Design the removable door in front of a cart's battery. It comes off when the pack is changed, perhaps a few times a year, and otherwise keeps out dirt, hands and knocks in a workshop.

The opening is cut in a 3 mm side cover. It is 492 mm wide and 341 high, and open at the bottom, where the door ends level with the cover. The door lies flush with the cover on a frame of steel bars, which run behind both sides and the bottom. Four M8 threads wait in that frame: 228 mm either side of the opening's middle, at 30 and 322 mm above the cover's lower edge. The frame is welded, so expect the threads to be a few tenths out. The battery has its own fixings and doesn't touch the door. We need 40 doors a year.

A flat sheet is enough, because the frame supports it at both sides and below, and the battery doesn't load it. It is S235, 3 mm thick so that it lies flush with the cover, laser-cut and painted.

The door measures 488 x 339 mm. In the 492 x 341 mm opening this leaves a 2 mm seam at both sides and the top, and the lower edges line up.

Four 9 mm holes take the M8 screws. They give half a millimetre in every direction, which covers the welded frame's error and still keeps the seams open. The holes are 16 mm from the side edges and 17 mm from the top.

Hinges or a lock would add parts to something that is opened a few times a year. The sheet has no folds, so it needs no work on the press brake.

The part in build123d (millimetres):

```python
"""Battery door, seen from outside. x counts from its middle, and y from the underside of the cart's wheel flanges, so the lower edge of door and cover lies at y = 70."""

from build123d import *

RAIL_TOP = 20  # the cart stands on its wheel flanges; 24 kg/m rails at 1200 inner gauge would reach this high
SKIRT_Z = RAIL_TOP + 50
SHEET = 3
CLEAR = {3: 3.4, 4: 4.5, 5: 5.5, 6: 6.6, 8: 9, 10: 11, 12: 13.5, 16: 17.5, 20: 22}  # clearance holes
SEAM = 2
LOW_ROW = 100
DOOR_ROW = 392
DOOR_X, DOOR_TOP, DOOR_SCREW = 245, 410, 17
FOOT = (Align.CENTER, Align.MIN)


def mirrored(*points):
    return [(s * u, v) for u, v in points for s in (-1, 1)]


DOOR_SCREWS = mirrored((DOOR_X - DOOR_SCREW, DOOR_ROW), (DOOR_X - DOOR_SCREW, LOW_ROW))

with BuildPart() as door:
    with BuildSketch():
        with Locations((0, SKIRT_Z)):
            Rectangle(2 * DOOR_X - SEAM, DOOR_TOP - SEAM / 2 - SKIRT_Z, align=FOOT)
        with Locations(*DOOR_SCREWS):
            Circle(CLEAR[8] / 2, mode=Mode.SUBTRACT)
    extrude(amount=SHEET)

result = door.part
```
